A spring pin locks a drone's folding arm open, and this part receives its tip in the arm's aluminium knuckle; 800 are needed a year, for wet and dusty use. The knuckle offers a 10 mm hole with a 12 mm recess, 1 mm deep, and only 5 mm of metal before a cable bore. The hardened pin is 7.92 mm thick and tapers at 7° a side, to 7.53 mm at the knuckle's face and on to a tip 4.4 mm inside; its axis lies 0.3 mm from the hole's, so that it bears on one flank and wedges the arm with 194 N in flight and 2.2 kN in a knock, and it can travel 2.5 mm deeper as things wear.

A steel pin working in bare aluminium would soon wear its hole, so the knuckle gets a turned insert of stainless 304, which also stands the wet.

The bore has the pin's own 7° taper but is 0.3 mm larger in radius. With the axes 0.3 mm apart, the pin touches along one flank and is free on the other. That makes the bore about 8.05 mm at the mouth and 6.95 mm at the inner end, with a lead-in for the tip.

A length of 4.8 mm uses the 5 mm of metal without reaching the cables. The body has 0.03 mm of press fit, and an 11.8 mm flange sets its depth. A 2.2 kN knock is 79 MPa over a projected 7 × 4 mm, but the real contact is narrower and may bed in. The pin's spare travel takes up 2.5 × tan 7° = 0.3 mm of that.

The part in CadQuery (millimetres):

```python
"""Lock seat."""

from math import radians, tan
import cadquery as cq

PLATE_GAP = 40
KNUCKLE_H = 28
LOCK_D = 8
LOCK_TIP = 10.4
LOCK_TAPER = 7
LOCK_TAPER_L = 6
SEAT_OFFSET = 0.3
SEAT = (10, 4.8)
SEAT_FLANGE = (12, 1)
PRESS = 0.03

PIN_R = LOCK_D / 2 - 0.04


def taper_r(z):
    return PIN_R - (z - LOCK_TIP + LOCK_TAPER_L) * tan(radians(LOCK_TAPER))


SEAT_R_AT = lambda z: taper_r((PLATE_GAP - KNUCKLE_H) / 2 + z) + SEAT_OFFSET
SEAT_OUTSIDE = [(SEAT[0] / 2 - 0.2, SEAT[1]), ((SEAT[0] + PRESS) / 2, SEAT[1] - 0.5), ((SEAT[0] + PRESS) / 2, SEAT_FLANGE[1]), (SEAT_FLANGE[0] / 2 - 0.1, SEAT_FLANGE[1]), (SEAT_FLANGE[0] / 2 - 0.1, 0)]
SEAT_INSIDE = [(SEAT_R_AT(0) + 0.3, 0), (SEAT_R_AT(0.3), 0.3), (SEAT_R_AT(SEAT[1]), SEAT[1])]

seat = (
    cq.Workplane("XZ")
    .polyline(SEAT_OUTSIDE + SEAT_INSIDE)
    .close()
    .revolve(360, (0, 0, 0), (0, 1, 0))
)

result = seat
```
